A pinion on a router's drive motor needs a bearing on its far side, because the motor's shaft ends inside it. The pinion's bore is 8 H7, and the shaft stops 14 mm short of the pinion's outer end. The bearing is 6 x 13 x 5 mm; it starts 1 mm beyond that end, and its inner ring is 8.2 mm across. This part must carry the pinion in the bearing and run true with the bore. At motor stall the bearing takes about 260 N across the axis, while the drive torque stays with the motor's shaft. It turns at up to 120 rpm. Each machine has two, so 24 are made a year.

A stepped pin closes the free end of the bore. Its thick part is 8.03 mm across, which gives 0.015 to 0.03 mm of interference in an H7 bore, so it needs no screw. It is 14.5 mm long: 13.5 mm sits in the pinion, 0.5 mm short of the motor's shaft, and 1 mm stands out as a shoulder for the bearing. The shoulder is smaller than the 8.2 mm inner ring, so it touches nothing that stands still.

The journal is 6 mm across and 5 mm long, the bearing's full width. The load acts 2.5 mm from the shoulder and bends it with 260 x 2.5 = 650 N mm, or 31 MPa.

I turn both diameters in one set-up, because any offset between them would make the pinion run out. Stainless 303 cuts cleanly and needs no coating on either fit. Both ends are bevelled for pressing in.

CAD program (CadQuery, mm):

```python
"""Pinion stub. Pressed into the pinion's bore beyond the motor's shaft; its journal runs in the outboard bearing."""

import cadquery as cq

BEARING_W = 5
Y_SHAFT_D = 8
STUB_D = Y_SHAFT_D + 0.03
STUB_L = 14.5
JOURNAL_D = 6
LEAD_IN = 0.3

result = (
    cq.Workplane("XY")
    .circle(STUB_D / 2)
    .extrude(-STUB_L)
    .union(cq.Workplane("XY").circle(JOURNAL_D / 2).extrude(BEARING_W))
    .faces("<Z or >Z")
    .edges()
    .chamfer(LEAD_IN)
)
```
